We want one finger pull for two jobs on a sewing box: lifting the lids, and drawing the trays out by their end boards. Four to a box, 40,000 a year.

It sits on a flat board 9 mm thick. Two 3 x 20 mm wood screws come through that board from behind, 18 mm apart and symmetrical about the pull's middle, with their heads flush; 11 mm of each reaches the pull.

A hand draws with up to 15 N, sometimes with only two fingertips. On the end board the pull is also the stop for the open lid, whose rounded edge comes down along it and can press with 190 N. The face there must be smooth, and the same along its length. It may stand out up to 25 mm, and there is room for 80 mm of length. The box is for the home, so no sharp corners.

A length of beech dowel does both jobs. Its round side gives the lid a smooth line to rest on, and beech resists the 190 N press better than a softwood would. Stock dowel needs little more than sawing, one flat and two pilots, which suits 40,000 a year.

The dowel is 20 mm across and 40 mm long, enough for two or three fingers. I cut the flat 3 mm deep, so the pull stands 17 mm out. The flat is 14 mm wide, and the round sides overhang it by nearly 3 mm each, which gives fingertips something to hook behind.

Two pilots, 2.1 mm across and 18 mm apart, enter from the flat. They are 13 mm deep for 11 mm of screw and stop 4 mm short of the crown, so nothing shows. Two screws also keep the pull from turning. Tumbling eases the end edges to about 0.5 mm.

The model, in CadQuery:

```python
"""Pull."""

import cadquery as cq

EASE = 0.5  # eased edges
PULL_D, PULL_L, PULL_H = 20, 40, 17
PULL_AXIS = PULL_H - PULL_D / 2
PULL_SCREW_Y = (-9, 9)
PULL_PILOT = 2.1
PULL_PILOT_DEPTH = 13

# round bar with eased ends
bar = (
    cq.Workplane("YZ")
    .center(0, PULL_AXIS)
    .circle(PULL_D / 2)
    .extrude(PULL_L / 2, both=True)
    .edges("%CIRCLE")
    .fillet(EASE)
)

# everything below the mounting face
below = cq.Workplane("XY").rect(2 * PULL_L, 2 * PULL_D).extrude(-PULL_D)

# screw pilots, up from the mounting face
pilots = (
    cq.Workplane("XY")
    .pushPoints([(x, 0) for x in PULL_SCREW_Y])
    .circle(PULL_PILOT / 2)
    .extrude(PULL_PILOT_DEPTH)
)

result = bar.cut(below).cut(pilots)
```
